The first gear of a micro servo sits directly on its motor and starts the reduction. Heights are in millimetres from the motor's front face.
- Shaft: 0.6 diameter, with a straight knurl 0.64 over its tips from 1.5 to 2.5; it ends at 2.6.
- Mating wheel: 31 teeth, module 0.15, 20 degrees, profile shift -0.35, addendum 1.15 modules. It lies from 1.85 to 2.45, with its axis 3.03 away.
- The housing's deck ends at 1.0, and nothing may rub on it.
- Torque is 0.35 mN m stalled, speed 46,000 rpm unloaded.
- The reduction should be between 3.3 and 3.6.
- Humid air; 500,000 a year; it must go on without tools that turn or glue.

Nine teeth give 31:9, or 3.44, and a nominal centre distance of 3.00. The 0.03 left over gives the flanks about 0.02 of backlash for damp nylon. A shift of +0.35 answers the wheel's and thickens the small teeth at their roots.

The load is light: 0.35 mN m at a pitch radius of 0.675 mm is 0.5 N. Plain PA6 is therefore enough, and at this volume it is injection moulded, gated in a ring round the bore so that it fills evenly.

The 0.59 bore is pressed on, and the knurl bites in to carry the torque. Between bore and tooth roots 0.24 mm remains. The length of 1.2, from 1.4 to 2.6, covers the whole knurl and the wheel's face, and stays 0.4 clear of the deck. The end that goes on first has a lead-in 0.055 deep, which opens the bore to 0.70, wider than the knurl.

CAD program (CadQuery, mm):

```python
"""Motor pinion, drawn upside down: z = 0 is its outer end, 2.6 from the motor's front face, and +Z points toward the motor.
Its upper end, with the lead-in, goes on first"""

from math import acos, cos, pi, radians, sin, tan
import cadquery as cq

edge_break = 0.1
pinion_addendum, wheel_addendum = 1.0, 1.15  # in modules: long wheel teeth keep the contact
root_play = 0.015
motor_shaft_d = 0.6
pinion_l = 1.2
pinion_grip = 0.01


def polar(r, angle):
    return r * cos(angle), r * sin(angle)


def gear_outline(module, pressure_angle, teeth, shift, stock, addendum, mate_addendum):
    """Involute spur teeth, one of them on +X; the flanks run radially below the base circle, into round roots."""
    alpha = radians(pressure_angle)
    pitch_r = module * teeth / 2
    base_r, tip_r, root_r = pitch_r * cos(alpha), pitch_r + module * (addendum + shift), pitch_r - module * (mate_addendum - shift) - root_play

    def half_angle(r):
        roll = acos(base_r / r)
        return (pi / 2 + 2 * shift * tan(alpha) + stock / module) / teeth + tan(alpha) - alpha - tan(roll) + roll

    fillet_r = root_r + 0.3 * module
    foot_r = max(base_r, fillet_r)
    middle_r = 0.6 * foot_r + 0.4 * tip_r
    step, foot = 2 * pi / teeth, half_angle(foot_r)

    gear = cq.Workplane("XY").moveTo(*polar(fillet_r, -foot))
    for k in range(teeth):
        middle = step * k
        if fillet_r < base_r:
            gear = gear.lineTo(*polar(base_r, middle - foot))
        gear = (
            gear.threePointArc(polar(middle_r, middle - half_angle(middle_r)), polar(tip_r, middle - half_angle(tip_r)))
            .threePointArc(polar(tip_r, middle), polar(tip_r, middle + half_angle(tip_r)))
            .threePointArc(polar(middle_r, middle + half_angle(middle_r)), polar(foot_r, middle + foot))
        )
        if fillet_r < base_r:
            gear = gear.lineTo(*polar(fillet_r, middle + foot))
        gear = gear.threePointArc(polar(root_r, middle + step / 2), polar(fillet_r, middle + step - foot))
    return gear.close()


pinion = (
    gear_outline(module=0.15, pressure_angle=20, teeth=9, shift=0.35, stock=0,
                 addendum=pinion_addendum, mate_addendum=wheel_addendum)
    .extrude(pinion_l)
    .faces(">Z").workplane(origin=(0, 0, pinion_l))
    .hole(motor_shaft_d - pinion_grip)
)

# Lead-in, motor_shaft_d + edge_break wide at the upper end
result = (
    pinion.faces(">Z")
    .edges(cq.selectors.NearestToPointSelector((0, 0, pinion_l)))
    .chamfer((edge_break + pinion_grip) / 2)
)
```
